Dust that settles between a bare LCD module and its cover glass can't be wiped off, so the gap round the picture has to be closed. The module is 364 × 216 mm, and its metal border begins outside a central opening of 349 × 199 mm; parallel to it, 2.5 mm in front, lies a steel ledge with a 350 × 200 mm window on the same centre. Clamps at the corners press the module toward the ledge. The seal must never show in the window, must stay on the module when that is taken out, and works indoors beside a warm screen; 1,200 a year are needed.

What closes the gap must also be the spring that the clamps press against, so I choose foam, 3.5 mm thick before fitting. In 2.5 mm it is squeezed by 29%, which still leaves it contact if the ledge is a few tenths out of flat.

The frame's window is 351 × 201 mm. That sets the foam back 0.5 mm a side from the ledge's edge and 1 mm from the module's opening, so from straight ahead it stays out of sight. From well to one side one can still look under the ledge, since 0.5 mm is little against a gap of 2.5 mm; the foam must therefore be black, so that its edge passes for shadow. Outside it measures 363 × 215 mm, 0.5 mm short of the module's edge, and doesn't catch when the module is put in.

What remains is a band 6 mm wide at the sides and 7 mm at top and bottom. It is one closed frame, not four strips, because butt joints at the corners would let dust through. A steel-rule die cuts it in one stroke, and it is stuck to the module's border.

The model, in CadQuery:

```python
"""Touch gasket."""

import cadquery as cq

TOUCH_PICTURE = (346, 196)
TOUCH_SIZE = (364, 216, 10)
DUST_GASKET_T = 3.5


def plus(a, b):
    return a[0] + b[0], a[1] + b[1]


size = TOUCH_SIZE
picture = TOUCH_PICTURE

opening = (
    cq.Workplane("XY")
    .rect(*plus(picture, (5, 5)))
    .extrude(DUST_GASKET_T)
    .edges("|Z")
    .fillet(1)
)

gasket = (
    cq.Workplane("XY")
    .rect(size[0] - 1, size[1] - 1)
    .extrude(DUST_GASKET_T)
    .edges("|Z")
    .fillet(2)
    .cut(opening)
)

result = gasket
```
